A small round motor, used as a generator, lies on a steel plate and has to be held down. Measure along the motor from its front face.
- The motor's can is 24.4 mm across and 18.3 mm long.
- Two M3 screws stand up through the plate, 27 mm either side of the motor's axis and 8.5 mm behind its front face. They rise 4 mm above the plate and take 2.4 mm thick nuts.
- A pulley turns 1.5 mm ahead of the front face.
- Two wires, 1.4 mm thick, pass along the plate, 10 mm either side of the axis.
- The belt pulls upward with about 1 N. The motor must neither lift nor turn, though cans vary slightly in size.
- It is in plain view. 20,000 a year.

A formed band holds the can without any feature on the motor itself. I blank it from 0.6 mm 304 stainless strip, which stays bright and springs back, and press it to a saddle. With the nut it takes 3 mm of the screw's 4 mm.

The inside radius is 11.9 mm against the can's 12.2 mm, and the crown is formed 0.3 mm low. Tightening the nuts therefore stretches the strap onto the can, even if the can is slightly small.

Below the motor's axis the sides run straight down. That leaves corners beside the can where the wires pass.

The strap is 18 mm wide, almost the can's length, and clears the pulley by 1 mm. Its feet reach 68 mm overall, with 3.4 mm holes at 54 mm centres, well clear of the bends. The bends have a 2 mm inside radius, over three thicknesses. A short bead, 1.3 mm high, crosses the crown.

The model, in FreeCAD:

```python
"""Strap. Formed a little smaller than the can, so that the nuts pull it tight on the generator.

x = 0 is the motor's axis and z = 0 the plate's top. y = 0 is the line of the screws: the motor's front face lies at y = 8.5.
"""

import math

import FreeCAD as App
import Part
from FreeCAD import Vector

M3_CLEAR = 3.4
MOTOR_D = 24.4
STRAP_L = 68
STRAP_W = 18
STRAP_T = 0.6
STRAP_SPAN = 54
STRAP_BEND = 2
STRAP_NIP = 0.3
RIB_R, RIB_H, RIB_SHIFT = 2, 1, 1.8


def saddle(skin, width):
    """All that lies under the strap's inner face (skin = 0) or its outer face (skin = STRAP_T)."""
    radius, centre, reach = MOTOR_D / 2 - STRAP_NIP + skin, MOTOR_D / 2, STRAP_L / 2 + 10
    bend = STRAP_BEND + STRAP_T - skin
    mid = bend * (1 - math.sqrt(0.5))
    y = -width / 2

    base = Part.makePolygon([
        Vector(-radius - bend, y, skin),
        Vector(-reach, y, skin),
        Vector(-reach, y, skin - 10),
        Vector(reach, y, skin - 10),
        Vector(reach, y, skin),
        Vector(radius + bend, y, skin),
    ])
    right_bend = Part.Arc(
        Vector(radius + bend, y, skin),
        Vector(radius + mid, y, skin + mid),
        Vector(radius, y, skin + bend),
    )
    right_side = Part.LineSegment(Vector(radius, y, skin + bend), Vector(radius, y, centre))
    top = Part.Arc(
        Vector(radius, y, centre),
        Vector(0, y, centre + radius),
        Vector(-radius, y, centre),
    )
    left_side = Part.LineSegment(Vector(-radius, y, centre), Vector(-radius, y, skin + bend))
    left_bend = Part.Arc(
        Vector(-radius, y, skin + bend),
        Vector(-radius - mid, y, skin + mid),
        Vector(-radius - bend, y, skin),
    )
    curves = [right_bend, right_side, top, left_side, left_bend]
    profile = Part.Wire(base.Edges + [c.toShape() for c in curves])
    form = Part.Face(profile).extrude(Vector(0, width, 0))

    rib = Part.makeTorus(
        MOTOR_D / 2 + RIB_H - RIB_R - RIB_SHIFT,
        RIB_R + skin,
        Vector(0, 0, centre + RIB_SHIFT),
        Vector(0, 1, 0),
    )
    return form.fuse(rib)


outline = Part.makeBox(STRAP_L, STRAP_W, 2 * MOTOR_D, Vector(-STRAP_L / 2, -STRAP_W / 2, 0))
corners = [e for e in outline.Edges if abs(e.Vertexes[0].Z - e.Vertexes[1].Z) > 1]
outline = outline.makeFillet(STRAP_W / 2 - 1, corners)
for x in (-STRAP_SPAN / 2, STRAP_SPAN / 2):
    outline = outline.cut(Part.makeCylinder(M3_CLEAR / 2, 2 * MOTOR_D + 2, Vector(x, 0, -1)))

strap = saddle(STRAP_T, 2 * STRAP_W).cut(saddle(0, 2 * STRAP_W)).common(outline)

result = strap
Part.show(result)
```
